Design the fixed base of a floor-standing robot arm, 1,500 a year. Datum: floor and vertical main axis, x forward.

- Floor: M20 studs on a 500 mm circle at 0°, 120° and 240°; 20 mm pins at radius 247.5, at 111.9° and 248.1°.
- Main reducer: seat at height 360, pilot 212, sixteen M10 on 238. Its body reaches 35 mm below the seat and runs in oil.
- Cables: a 37 mm bundle rolls round the axis at radius 164 and leaves at the back. Its fixed clamp has an M8 stud at radius 169, 110°, height 70.
- Earth: a 16 mm² bonding conductor, held by an M8 screw.
- Rear panel: at x = −229, four M8 at (y, z) = (10, 309), (150, 309), (−86, 139), (162, 139).
- Stop track: two seats at height 330, radius 238.5, at 16° and 58°, each with a 10 mm dowel between two M10, 32 mm apart. Blow: 26 kN, tangential.
- Gauge post: 10 mm spigot at radius 238, 152°, height 320.
- Turning column: its skirt stays above 417; its lug sweeps radii 212 to 230 down to 400.

Tilting moment is 2.7 kN·m. The hall is wet.

The reducer needs a stiff seat, and the cables need a ring-shaped room around it. I therefore put a pedestal inside a drum. Between the pedestal's 132 mm radius and the drum's inner 197 mm there are 65 mm for the 37 mm bundle.

The shape needs two cores, so it is sand cast in A356, milled from three sides, its pilot fine-bored, and painted. The pedestal wall is about 13 mm. At 2.7 kN·m it sees only some 4 MPa, so stiffness decides. A 20 mm floor carries the tilting moment from pedestal to drum and feet, and six 9 mm holes drain it.

The drum ends at height 414 with a 208 mm radius, 4 mm inside the passing lug. Two buttresses grow from the foot flange to the track seats and carry the stop's blow into the foot. The reducer's pocket is 40 mm deep, which leaves 5 mm of oil under the unit. A drilled gallery leads from there to a plug outside.

The gauge post's hole sets the roof of the cored hollow in the rear pad, at height 298. With a roof 10 mm higher the hole would pass within 0.5 mm of the hollow, and a sand core can shift by more than that; at 298 over 6 mm of wall are left.

The part in build123d (millimetres):

```python
"""Base frame."""

import functools
import math
from collections import namedtuple
from build123d import *

WAYS = {"+X": (1, 0, 0), "-X": (-1, 0, 0), "+Y": (0, 1, 0), "-Y": (0, -1, 0), "+Z": (0, 0, 1), "-Z": (0, 0, -1)}
ON_FLOOR = (Align.CENTER, Align.CENTER, Align.MIN)
FLIP = Rot(180, 0, 0)


def facing(way, x=0, y=0, z=0):
    """A place whose z axis points that way."""
    return Plane((x, y, z), x_dir=WAYS["+Y" if "X" in way else "+X"], z_dir=WAYS[way]).location


def up(z):
    return Pos(0, 0, z)


def spin(angle):
    return Rot(0, 0, angle)


def polar(radius, angle):
    return radius * math.cos(math.radians(angle)), radius * math.sin(math.radians(angle))


def ring(at, circle, count, first=0):
    """Places spaced evenly on a pitch circle."""
    return [at * Pos(*polar(circle / 2, first + 360 * k / count)) for k in range(count)]


def grid(at, xs, ys):
    return [at * Pos(x, y) for x in xs for y in ys]


def lifted(places, z):
    return [place * up(z) for place in places]


def steps(z, *lands):
    """The (radius, z) outline of lands (diameter, z at its end) that follow each other from z."""
    points = []
    for d, end in lands:
        points += [(d / 2, z), (d / 2, end)]
        z = end
    return points


Flat = namedtuple("Flat", "at width height corner above")  # a milled face, and how much stands over it
Bore = namedtuple("Bore", "at lands cored sealed", defaults=(None,))  # lands: (diameter, depth); cored: its diameter before machining; sealed: the diameter that a seal enters
Tapped = namedtuple("Tapped", "places size depth through fine", defaults=(False, None))  # fine: its pitch, if not the coarse one
Drilled = namedtuple("Drilled", "places d depth")
Gallery = namedtuple("Gallery", "places d depth")  # an oil way that ends in the drill's point
Reamed = namedtuple("Reamed", "places d depth")
Sunk = namedtuple("Sunk", "places d above")  # a counterbore or spot face whose floor is at the place
Notch = namedtuple("Notch", "places")  # the 90 degree reference notch that a gauge pin drops into
PITCH = {3: 0.5, 4: 0.7, 5: 0.8, 6: 1, 8: 1.25, 10: 1.5, 12: 1.75}
Plug = namedtuple("Plug", "thread pitch length")
OIL_PLUG = Plug(14, 1.5, 10)
DOWEL, DOWEL_DEPTH = 10, 12
CLEAR = {3: 3.4, 4: 4.5, 5: 5.5, 6: 6.6, 8: 9, 10: 11, 20: 22}
LEAD_IN = 0.4  # chamfer on seats and shaft ends
Chamfer = namedtuple("Chamfer", "width length angle")  # angle: of the whole cone
EDGE_BREAK, SEAL_LEAD_IN = Chamfer(LEAD_IN, LEAD_IN, 90), Chamfer(0.75, 1.3, 60)  # a fitted O-ring stands 0.35 proud
RUN_OUT = 3  # pitches drilled beyond a blind thread
STOCK = 3  # on the machined faces of castings
DRAFT = 2


def disc_face(at, d, above=STOCK):
    return Flat(at, d, d, d / 2, above)


def plug_holes(places, plug, depth, through=False):
    return Tapped(places, plug.thread, depth, through, plug.pitch)


def pitch_of(cut):
    return cut.fine or PITCH[cut.size]


def dowel_holes(places, play=0):
    return Reamed(places, DOWEL + play, DOWEL_DEPTH + 0.5)


NOTCH = 4
GAUGE_OFF = 15
Cycloid = namedtuple("Cycloid", "flange pilot carrier spigot length front seat circle out_circle screw pinion hub pin_circle pins")  # pins: the angles of dowel holes in the case
BIG = Cycloid(260, 212, 180, 80, 80, 23, 45, 238, 108, 10, 24, 45, 140, (157.5, 202.5))
CASE_SCREWS = 16
DRUM_R, DRUM_TOP, DRUM_WALL = 208, 414, 11
FOOT_R, FOOT_LOBE, FOOT_CIRCLE = 238, 42, 500
FOOT_UNDER, FOOT_TOP = 50, 72
PEDESTAL_R, PEDESTAL_WALL = 132, 13
FLOOR_UNDER, FLOOR_TOP = 44, 64  # the cable room's floor carries the pedestal's tilting moment
A1_FACE = 405
A1_OUT = up(A1_FACE)
A1_SEAT = A1_OUT * up(-BIG.seat)
SUMP = BIG.length - BIG.seat + 5  # depth of a large reducer's pocket
PAD_X, PAD_Y, PAD_WIDTH, PAD_TOP = -229, 38, 276, 322  # the console's pad round the cable window
WINDOW_Y, WINDOW_Z, WINDOW = 66, 215, (164, 116)
BASE_PAD = facing("-X", PAD_X, 0, WINDOW_Z)
PAD_SCREWS = grid(Pos(), (10, 150), (94,)) + grid(Pos(), (-86, 162), (-76,))  # two higher than the cable window and two lower
CONSOLE_SCREWS = [facing("-X", PAD_X, at.position.X, WINDOW_Z + at.position.Y) for at in PAD_SCREWS]
BASE_PORT = A1_SEAT * spin(105) * facing("+X", DRUM_R + 3, 0, 1 - SUMP)  # A1's oil is pumped in and let out here
FOOT_BOLTS = ring(up(FOOT_TOP - 2), FOOT_CIRCLE, 3)
FOOT_PINS = [spin(side * 120) * Pos(FOOT_CIRCLE / 2 - 5, -side * 35) for side in (1, -1)]  # for the foundation's locating pins, beside the rear bolts
LOOP_R = 164  # the cable loop between pedestal and drum
BASE_HOLDER = spin(110) * Pos(LOOP_R + 5, 0, FLOOR_TOP + 6)
TRACK_ANGLE, TRACK_R = 37, 238.5
TRACK = spin(TRACK_ANGLE) * up(330)  # the track of A1's trailing stop stands on two buttresses
TRACK_FEET = [spin(angle) * Pos(TRACK_R, 0) for angle in (-21, 21)]  # each has a dowel between two screws
TRACK_SCREWS = [place for foot in TRACK_FEET for place in grid(foot, (0,), (-16, 16))]
A1_GAUGE = spin(152) * Pos(238, 0, 430)
POST_HEIGHT, POST_SPIGOT = 95, 16
NOTCH_POST = A1_GAUGE * up(-GAUGE_OFF - POST_HEIGHT)
BUTTRESSES = [up(FOOT_UNDER - TRACK.position.Z) * TRACK * foot * Pos(-7, 0) for foot in TRACK_FEET]
BUTTRESS, BUTTRESS_DRAFT = (74, 66), 1.1
BASE_EARTH = BUTTRESSES[1] * facing("+X", BUTTRESS[0] / 2) * Rot(-BUTTRESS_DRAFT, 0, 0) * Pos(0, 70)  # for the 16 mm2 bonding conductor to the cabinet
BASE_CUTS = [
    *[disc_face(place, 130) for place in ring(facing("-Z"), FOOT_CIRCLE - 30, 3)],
    Reamed([place * FLIP for place in FOOT_PINS], 20, FOOT_TOP + 1),
    disc_face(A1_SEAT, 2 * PEDESTAL_R + 12),
    disc_face(A1_SEAT * up(-SUMP), BIG.pilot - 10),
    Bore(A1_SEAT, [(BIG.pilot, SUMP)], BIG.pilot - 2 * STOCK),
    Tapped(ring(A1_SEAT, BIG.circle, CASE_SCREWS), 10, 21),
    Sunk(FOOT_BOLTS, 44, 14),
    Sunk(lifted(FOOT_PINS, FOOT_TOP - 2), 36, STOCK),
    *[Flat(TRACK * foot * Pos(3.5, 0), 64, 80, 11, STOCK) for foot in TRACK_FEET],
    Tapped([TRACK * place for place in TRACK_SCREWS], 10, 24),
    dowel_holes([TRACK * foot for foot in TRACK_FEET]),
    Sunk([NOTCH_POST], 22, 2),
    Reamed([NOTCH_POST], DOWEL, POST_SPIGOT + 1),
    Flat(BASE_PAD * Pos(PAD_Y, -13), PAD_WIDTH + 50, 202, 25, 6),
    Tapped(CONSOLE_SCREWS, 8, 16),
]
DRAINS = Drilled(ring(facing("-Z", z=FLOOR_UNDER), 2 * LOOP_R, 6, 30), 9, FLOOR_TOP - FLOOR_UNDER)  # of the cable room
BASE_JIG_HOLES = [
    Drilled(FOOT_BOLTS, CLEAR[20], FOOT_TOP),
    Tapped([BASE_HOLDER, BASE_EARTH], 8, 16),
    plug_holes([BASE_PORT], OIL_PLUG, 16),
    Gallery([BASE_PORT], 10, 112),
]


def revolved(points, at=Pos(), corner=0):
    """A solid of revolution through (radius, z) points."""
    with BuildPart() as solid:
        with BuildSketch(Plane.XZ) as half:
            with BuildLine():
                Polyline(*points, close=True)
            make_face()
            if corner:
                fillet([vertex for vertex in half.vertices() if vertex.X > 0], corner)
        revolve(axis=Axis.Z)
    return at * solid.part


def rod(at, z, *lands):
    """A stepped round bar."""
    return revolved([(0, z), *steps(z, *lands), (0, lands[-1][1])], at)


def boss(at, d, depth, above=STOCK):
    """A round cast pad that widens with the draft below its face."""
    return revolved([(0, above), (d / 2, above), (d / 2 + (depth + above) * math.tan(math.radians(DRAFT)), -depth), (0, -depth)], at)


def drill_point(d, angle=140):
    return d / 2 * math.tan(math.radians(90 - angle / 2))


def bore_lands(bore):
    """Diameter, start, depth and lead-in of each land; one without a seal behind a narrow shoulder has none."""
    return [(d, top, depth, SEAL_LEAD_IN if d == bore.sealed else EDGE_BREAK if wider - d >= 20 else Chamfer(0, 0, 0))
            for (wider, top), (d, depth) in zip([(math.inf, 0), *bore.lands], bore.lands)]


def cutters(cut):
    """The metal that one machined feature takes away."""
    if isinstance(cut, Flat):
        with BuildPart() as layer:
            with BuildSketch():
                Circle(cut.corner) if cut.width == cut.height == 2 * cut.corner else RectangleRounded(cut.width, cut.height, cut.corner - 0.01)
            extrude(amount=cut.above + 1)
        return [cut.at * layer.part]
    if isinstance(cut, Bore):
        points = [(0, 0)]
        for d, top, depth, lead_in in bore_lands(cut):
            points += [(d / 2 + lead_in.width, -top), (d / 2, -top - lead_in.length), (d / 2, -depth)]
        return [revolved([*dict.fromkeys(points), (0, -depth)], cut.at)]
    if isinstance(cut, Sunk):
        tool = rod(Pos(), 0, (cut.d, cut.above + 1))
    elif isinstance(cut, Tapped) and not cut.through:
        core, floor = cut.size - pitch_of(cut), -cut.depth - RUN_OUT * pitch_of(cut)
        tool = revolved([(0, 0), *steps(0, (cut.size, -cut.depth), (core, floor)), (0, floor - drill_point(core))])
    elif isinstance(cut, Notch):
        tool = revolved([(0, 0.5), (NOTCH / 2 + 0.5, 0.5), (0, -NOTCH / 2)])
    elif isinstance(cut, Gallery):
        tool = revolved([(0, 0), *steps(0, (cut.d, -cut.depth)), (0, -cut.depth - drill_point(cut.d, 118))])
    elif isinstance(cut, Reamed):
        tool = revolved([(0, 0), *steps(0, (cut.d, -cut.depth), (cut.d - 0.2, -cut.depth - 1)), (0, -cut.depth - 1 - drill_point(cut.d - 0.2))])
    else:
        tool = rod(Pos(), 0, (cut[1], -cut.depth))
    return [place * tool for place in cut.places]


def machine(cuts):
    """Takes the listed faces, bores and holes out of the part that is being built."""
    for cut in cuts:
        add(cutters(cut), mode=Mode.SUBTRACT, clean=False)


def drum_r(z):
    return DRUM_R + (DRUM_TOP - z) * math.tan(math.radians(1.1))


@functools.cache
def base_skin():
    with BuildPart() as skin:
        with BuildSketch(Plane.XY.offset(FOOT_UNDER)):
            lobe = math.degrees(math.acos((FOOT_R - FOOT_LOBE) / (FOOT_CIRCLE / 2)))
            with BuildLine():
                for angle in (0, 120, 240):
                    tip = [Vector(polar(FOOT_CIRCLE / 2, angle)) + Vector(polar(FOOT_LOBE, angle + turn)) for turn in (-lobe, 0, lobe)]
                    Line(polar(FOOT_R, angle - lobe), tip[0])
                    ThreePointArc(*tip)
                    Line(tip[2], polar(FOOT_R, angle + lobe))
                    CenterArc((0, 0), FOOT_R, angle + lobe, 120 - 2 * lobe)
            make_face()
        extrude(amount=FOOT_TOP - FOOT_UNDER, taper=DRAFT)
        fillet(skin.edges().group_by(Axis.Z)[-1], 5)
        add(revolved([(0, FOOT_TOP), (drum_r(FOOT_TOP), FOOT_TOP), (DRUM_R, DRUM_TOP), (0, DRUM_TOP)]))
        fillet([e for e in skin.edges().filter_by(GeomType.CIRCLE) if abs(e.radius - drum_r(FOOT_TOP)) < 0.01], 16)
        with BuildSketch(Plane.XY.offset(FOOT_UNDER)):  # three feet
            with PolarLocations(FOOT_CIRCLE / 2 - 15, 3):
                SlotOverall(100, 64)
            with Locations(*FOOT_PINS):
                Circle(17)
        extrude(amount=-FOOT_UNDER - STOCK, taper=DRAFT)
        with BuildSketch(Plane.XY.offset(FOOT_UNDER)):  # the console's pad
            with Locations((PAD_X + 57, PAD_Y)):
                RectangleRounded(128, PAD_WIDTH + 8, 8)
        extrude(amount=PAD_TOP - FOOT_UNDER, taper=1.1)
        with BuildSketch(*BUTTRESSES):  # for the stop's track
            RectangleRounded(*BUTTRESS, 10)
        extrude(amount=TRACK.position.Z + STOCK - FOOT_UNDER, taper=BUTTRESS_DRAFT)
        add(revolved([(0, FLOOR_UNDER), (DRUM_R + 6, FLOOR_UNDER), (DRUM_R + 16, FOOT_UNDER), (0, FOOT_UNDER)]))
    return skin.part


@functools.cache
def base_rooms():
    """The ring-shaped cable room with its window and the reducer's pocket; the hollow under the pedestal."""
    seat, floor = A1_SEAT.position.Z, FLOOR_TOP
    with BuildPart() as window:
        with BuildSketch(Plane(BASE_PAD * Pos(WINDOW_Y, 0, 12))):
            RectangleRounded(*WINDOW, 20)
        extrude(amount=-130)
        Cylinder(DRUM_R - 16, DRUM_TOP, align=ON_FLOOR, mode=Mode.SUBTRACT)
    with BuildPart() as bay:  # cores out the pad's heavy corner; its roof stays clear of the gauge post's hole
        with Locations((PAD_X + 24, WINDOW_Y, floor + 8)):
            Box(80, 96, PAD_TOP - floor - 32, align=Align.MIN)
        fillet(bay.edges(), 8)
    with BuildPart() as upper:
        with BuildSketch(Plane.XZ) as half:
            Polygon((0, seat - SUMP + STOCK), (BIG.pilot / 2 - STOCK - 1, seat - SUMP + STOCK), (BIG.pilot / 2 - STOCK, seat + STOCK), (PEDESTAL_R, seat + STOCK), (PEDESTAL_R + 4, floor),
                    (drum_r(floor) - DRUM_WALL, floor), (DRUM_R - DRUM_WALL, DRUM_TOP + 1), (0, DRUM_TOP + 1), align=None)
            fillet(half.vertices().group_by(Axis.Y)[0], 20)  # rounder than the loop, which slides here
        revolve(axis=Axis.Z)
        add([boss(BASE_HOLDER, 30, 45, 0), rod(BASE_PORT, 0, (26, -85))], mode=Mode.SUBTRACT)
        add([window.part, bay.part])
    with BuildPart() as lower:
        inner = PEDESTAL_R - PEDESTAL_WALL
        add(revolved([(0, FLOOR_UNDER - 1), (inner + 4, FLOOR_UNDER - 1), (inner - 1, seat - SUMP - 12), (0, seat - SUMP - 12)]))
        fillet(lower.edges().sort_by(Axis.Z)[-1], 12)
    return upper.part, lower.part


with BuildPart() as base:
    add(base_skin())
    add(base_rooms(), mode=Mode.SUBTRACT)
    machine([DRAINS, *BASE_CUTS, *BASE_JIG_HOLES])

result = base.part
```
